On a folding machine for 1830 mm sheet, the apron's edge is only 25 mm wide. This part widens it, so that longer flanges are pushed further out. Sizes are from the fold line, with the apron hanging down.
- It bears on the apron's flat front face, 25 mm in front of the line. Its top must be flush with the apron's edge, 0.5 mm below the line, along all 1830 mm.
- Seven M12 holes in the apron, 62 mm below the line and 280 mm apart, centred.
- A wearing bar is screwed into the apron behind it, so the part must come off from the front.
- Worst fold: 2240 N m, taken at the part's outer edge.
- The apron swings 135 degrees. Nothing may reach more than 160 mm from the line, or it meets the finger clamps.
- The hinges stand 963 mm to each side of the middle.
- Yearly number: 150.

A stock 80 × 80 × 8 mm angle already has both faces that are needed, one to lie on the apron and one to carry the sheet. It is sawn to 1830 mm from S235 and drilled in a jig.

Its leg brings the pushing edge to 25 + 80 = 105 mm from the fold line, well inside the 160 mm allowed. There the worst fold presses with 2240 / 0.105 = 21.3 kN. At the root of the leg, 72 mm from the tip, that gives 21,300 × 72 × 6 / (1830 × 8²) = 79 MPa, about a third of the steel's yield.

Seven 13.5 mm holes sit 61.5 mm below the top. The load tries to tip the angle over its lower edge, 18.5 mm under the bolts, so each bolt is pulled with 21.3 × 80 / 18.5 / 7 = 13 kN, which an M12 holds. With the bolts out, the angle lifts off to the front and frees the wearing bar.

The model, in build123d:

```python
"""Angle bar. The origin is the middle of its top rear edge, 25 mm in front of the fold line and 0.5 mm below it; y points to the rear and z up. Only ANGLE_BOLT_H is measured from the fold line."""

from build123d import *

FINGERS = {76: 6, 102: 3, 127: 6, 153: 2}  # width: count, from the left
LENGTH = sum(w * n for w, n in FINGERS.items())
APRON_DROP = 0.5
ANGLE_LEG = 80
ANGLE_T = 8
ANGLE_BOLTS_X = range(-840, 841, 280)
ANGLE_BOLT_H = -62
X = Vector(1, 0, 0)
Y = Vector(0, 1, 0)
Z = Vector(0, 0, 1)


def aim(at, way):
    """A place whose z points along way."""
    return Plane(at, z_dir=way).location


CUT = Mode.SUBTRACT
ON_BASE = (Align.CENTER, Align.CENTER, Align.MIN)
CLEAR = {4: 4.5, 5: 5.5, 6: 6.6, 8: 9, 10: 11, 12: 13.5, 16: 18}


def prism(axis, corners, start, end, rounds=(), mode=Mode.ADD):
    """Extrudes an outline of corners (u, v) or (u, v, radius), with circles (u, v, radius) added, along "x", "y" or "z"."""
    plane, along = {"x": (Plane.YZ.offset(start), X), "y": (Plane.XZ.offset(-start), Y), "z": (Plane.XY.offset(start), Z)}[axis]
    points = [c[:2] for c in corners]
    if sum(a[0] * b[1] - a[1] * b[0] for a, b in zip(points, points[1:] + points[:1])) < 0:
        points.reverse()
    with BuildSketch(plane) as outline:
        if points:
            Polygon(*points, align=None)
        for u, v, radius in (c for c in corners if len(c) == 3):
            fillet(outline.vertices().sort_by_distance((u, v, 0))[0], radius)
        for u, v, radius in rounds:
            with Locations((u, v)):
                Circle(radius)
    extrude(outline.sketch, end - start, dir=along, mode=mode)


def boss(places, along, d, length, mode=Mode.ADD):
    with Locations(*[aim(p, along) for p in places]):
        Cylinder(d / 2, length, align=ON_BASE, mode=mode)


def drill(places, along, d, depth, blind=False, counterbore=None, countersink=None):
    boss(places, along, d, depth, CUT)
    if blind:
        with Locations(*[aim(Vector(p) + along * depth, along) for p in places]):
            Cone(d / 2, 0, 0.3 * d, align=ON_BASE, mode=CUT)
    if counterbore:
        boss(places, along, *counterbore, CUT)
    if countersink:
        with Locations(*[aim(p, along) for p in places]):
            Cone(countersink / 2, d / 2, (countersink - d) / 2, align=ON_BASE, mode=CUT)


a, t = ANGLE_LEG, ANGLE_T
with BuildPart() as piece:
    prism("x", [(0, 0), (-a, 0), (-a, -t), (-t, -t), (-t, -a), (0, -a)], -LENGTH / 2, LENGTH / 2)
    drill([(x, 0, ANGLE_BOLT_H + APRON_DROP) for x in ANGLE_BOLTS_X], -Y, CLEAR[12], t)

result = piece.part
```
